Wanted: the latch cam of a robot tool changer, 1,500 a year. Origin at its pivot, x outward, y toward the robot, mm.

- Pivot: 3 mm hardened dowel. Slot: 4.3 wide, in a 30 boss whose axis is at x = -11.8. Swung in, the cam must lie inside the boss.
- Tool ledge: flat, through (3.2, 6.95 ±0.1). The cam pushes it outward and up, at 50° to x. It must catch a tool 0.5 low, draw it in, and hold 811 N along that line with the air off, at a greased friction of 0.1.
- Driving spool, travel 5.2, shown up: a 45° wedge starts at (-7.3, 1.6) and falls outward; it lifts the tail to swing the cam out. A collar, underside y = 5.7, rim x = -4.0 and rounded to a radius of 1.5, presses the tail down to swing it in. The waist between is at x = -8.2. Up to 180 N.

The cam is a bell crank: a lobe for the ledge, a tail in the spool's waist.

The lobe's land is one arc of 7.4 mm radius, centred 0.55 mm off the pivot. The load turns it back on 0.55 mm at most; friction resists on 0.1 × (7.4 + 1.5) = 0.89 mm, so it stays put. Over 40° of swing the land rises by 0.49 mm at the ledge. The first 0.20 mm draws the tool home; the other 0.29 mm is left for the ledge's tolerance and for wear. A tool 0.5 mm low first meets the lead-in from the heel, which lifts it onto the land.

The tail has a 2.5 mm knee for the wedge, and a ramp at 38° to the cam's straight back for the collar. The front stands 2.7 mm from the pivot, so the cam swings in within the boss.

At 811 N the land sees about 1.0 GPa over its 3.8 mm width. Tool steel O1 at 58 HRC takes that. The profile is milled and drilled, then hardened. Sides, bore and land are ground, since the land's place decides where the cam locks. It is 4.2 mm thick, 0.1 mm under the slot.

CAD program (CadQuery, mm):

```python
"""Cam, drawn with its straight sides upright, 2 degrees short of fully swung in.

With the spool up and no tool it leans 67 degrees outward from here, clockwise.
"""

from math import acos, atan2, cos, degrees, hypot, radians, sin, tan
import cadquery as cq

CAM_T = 4.2
PIVOT_D = 3
PIVOT_PLAY = 0.03
CAM_FRONT, CAM_BACK, CAM_EDGE = 2.7, 3.7, 0.2  # the two straight sides, from the pivot; the chamfer round the outline
LAND_R, LAND_OFFSET, LAND_FROM = 7.4, 0.55, 72
HEEL_AT, HEEL_R, TIP_R = 6.4, 0.3, 0.5  # a lead-in runs from the heel up to the land
KNEE_AT, KNEE_R, FLANK_R, FLANK_ARC = (-2.8, -2.7), 2.5, 6, 45
NOSE_R, RAMP_ANGLE, THROAT_R = 0.8, 38, 2.5


def polar(center, radius, angle):
    return (center[0] + radius * cos(radians(angle)), center[1] + radius * sin(radians(angle)))


belly = degrees(atan2(*KNEE_AT[::-1]) + acos((CAM_FRONT - KNEE_R) / hypot(*KNEE_AT)))  # the way the straight between knee and hub faces
land_to = degrees(acos((LAND_OFFSET - CAM_BACK) / LAND_R))
heel = (CAM_FRONT, HEEL_AT)

flank_at = (KNEE_AT[0], KNEE_AT[1] - KNEE_R + FLANK_R)
nose_at = polar(flank_at, FLANK_R - NOSE_R, -90 - FLANK_ARC)
nose_end = polar(nose_at, NOSE_R, 180 - RAMP_ANGLE)
throat = (-CAM_BACK, nose_end[1] - (CAM_BACK + nose_end[0]) / tan(radians(RAMP_ANGLE)))
land_at = (-LAND_OFFSET, 0)
tip = polar(land_at, LAND_R, land_to)

cam = (
    cq.Workplane("XY")
    .workplane(offset=-CAM_T / 2)
    # Hub, belly and tail
    .moveTo(CAM_FRONT, 0)
    .threePointArc(polar((0, 0), CAM_FRONT, belly / 2), polar((0, 0), CAM_FRONT, belly))
    .lineTo(*polar(KNEE_AT, KNEE_R, belly))
    .tangentArcPoint(polar(KNEE_AT, KNEE_R, -90), relative=False)
    .tangentArcPoint(polar(flank_at, FLANK_R, -90 - FLANK_ARC), relative=False)
    .tangentArcPoint(nose_end, relative=False)
    # Ramp and back, land, lead-in and front
    .lineTo(*throat)
    .lineTo(*tip)
    .threePointArc(polar(land_at, LAND_R, (land_to + LAND_FROM) / 2), polar(land_at, LAND_R, LAND_FROM))
    .tangentArcPoint(heel, relative=False)
    .close()
    .extrude(CAM_T)
)
for corner, radius in ((throat, THROAT_R), (tip, TIP_R), (heel, HEEL_R)):
    cam = cam.edges(cq.selectors.NearestToPointSelector((*corner, 0))).fillet(radius)

result = (
    cam.faces(">Z")
    .workplane(origin=(0, 0, 0))
    .hole(PIVOT_D + PIVOT_PLAY)
    .faces("|Z")
    .edges()
    .chamfer(CAM_EDGE)
)
```
